Under each rotor of a small quadcopter, a gear chamber is open at the bottom and needs a removable cover against fingers and dust. Taking the rotor axis and the chamber's rim as datum, x outward, the rim follows a 12.8 mm radius with tangent sides running back to a flat at x -18.3, 15.8 mm wide over its sharp corners, which are rounded to 1.4 mm; its wall is 0.95 mm thick, 1.1 at the flat, and bosses 2.9 mm across for 1.4 mm screws stand at x 12.9 and x -19.6. A gear of 22.1 mm diameter turns at 7,000 rpm with its underside 1.2 mm above the rim; the shaft's head in its middle comes down to 0.5 mm, and a pinion at x -12.8 to 0.6 mm; gear and shaft can sink a further 0.15 mm. The cover carries no drive load, and 800,000 are needed a year.

At its lowest, the shaft's head is only 0.35 mm above the rim, so the cover is flat inside and its thickness, 0.95 mm, lies wholly below the rim. It is an ABS injection moulding with the same outline as the chamber.

A lip 0.8 high and about 1 thick locates it inside the wall with roughly 0.15 mm clearance. The lip reaches in under the gear's teeth, so its height matters: 0.8 leaves 0.25 below the gear at its lowest. It is interrupted round the screw boss at x 12.9.

The screws stand on or outside the outline, so the cover has a round lug 3.6 mm across at each, with a 1.6 mm clearance hole. Two screws on the centreline hold both ends, and the lip stops the cover from shifting sideways.

The part in build123d (millimetres):

```python
"""Gear cover. The rotor's axis is x = y = 0, and the chamber's rim lies at z = 5.1 (POD_LOW); the cover's outside faces down.
The pod is the housing round the chamber; the arm's beam joins it at the flat."""

import functools
import math
from build123d import *

WALL = 1.1
THIN = 0.95
DRAFT, PIN_DRAFT = 1.0, 0.6
SEAM = 14.0  # the chamber's outer wall is drafted from this height down to the rim
CLEAR_14 = 1.6
POD_R = 13
POD_BACK = 18.5
POD_BACK_HALF = 8
POD_LOW = 5.1
COVER_THICK = 0.95
LUGS, LUG_D, LUG_BOSS = [(12.9, 0), (-19.6, 0)], 3.6, 2.9


def lean(height, angle=DRAFT):
    return abs(height) * math.tan(math.radians(angle))


def polar(radius, angle):
    return radius * math.cos(math.radians(angle)), radius * math.sin(math.radians(angle))


def pin(at, d, root, tip, draft=PIN_DRAFT):
    """A drafted boss, or the core pin of a hole, that is d across at its tip."""
    plane = Plane((*at, root), z_dir=(0, 0, tip - root))
    if not draft:
        return Solid.make_cylinder(d / 2, abs(tip - root), plane)
    return Solid.make_cone(d / 2 + lean(tip - root, draft), d / 2, abs(tip - root), plane)


def pod_plan(inset=0.0):
    """A circle about the rotor, with tangents back to the flat face at the beam."""
    touch = math.degrees(math.atan2(POD_BACK_HALF, -POD_BACK) - math.acos(POD_R / math.hypot(POD_BACK, POD_BACK_HALF)))
    r, back = POD_R - inset, inset - POD_BACK
    x, y = polar(r, touch)
    half = (r * r - back * x) / y
    with BuildSketch() as plan:
        with BuildLine():
            ThreePointArc((x, -y), (r, 0), (x, y))
            Polyline((x, y), (back, half), (back, -half), (x, -y))
        make_face()
        fillet(plan.vertices().group_by(Axis.X)[0], 1.5 - inset * 0.6)
    return plan.sketch.face()


def pod(z0, inset0, z1, inset1):
    return Solid.make_loft([Location((0, 0, z)) * pod_plan(inset).outer_wire() for z, inset in ((z0, inset0), (z1, inset1))], True)


def pod_room(z0, inset0, z1, inset1):
    """The room in a pod, less the insets; the back wall, which carries the beam, is the thickest."""
    room = pod(z0, THIN + inset0, z1, THIN + inset1)
    return room & Location((WALL - THIN, 0, 0)) * room


@functools.cache
def make_gear_cover():
    low, inset = POD_LOW - COVER_THICK, lean(SEAM - POD_LOW)
    with BuildPart() as cover:
        extrude(Location((0, 0, low)) * pod_plan(inset), COVER_THICK, (0, 0, 1))
        chamfer(cover.edges().group_by(Axis.Z)[-1], 0.2)
        add([pin(at, LUG_D, low, POD_LOW, 0) for at in LUGS])
        lip = pod_room(POD_LOW, 0.3, POD_LOW + 0.8, 0.4) - pod_room(POD_LOW, 1.3, POD_LOW + 0.8, 1.3)
        add(lip - [pin(at, LUG_BOSS + 2, low, SEAM, 0) for at in LUGS])
        with Locations(*[(*at, POD_LOW) for at in LUGS]):
            Hole(CLEAR_14 / 2)
    return cover.part


result = make_gear_cover()
```
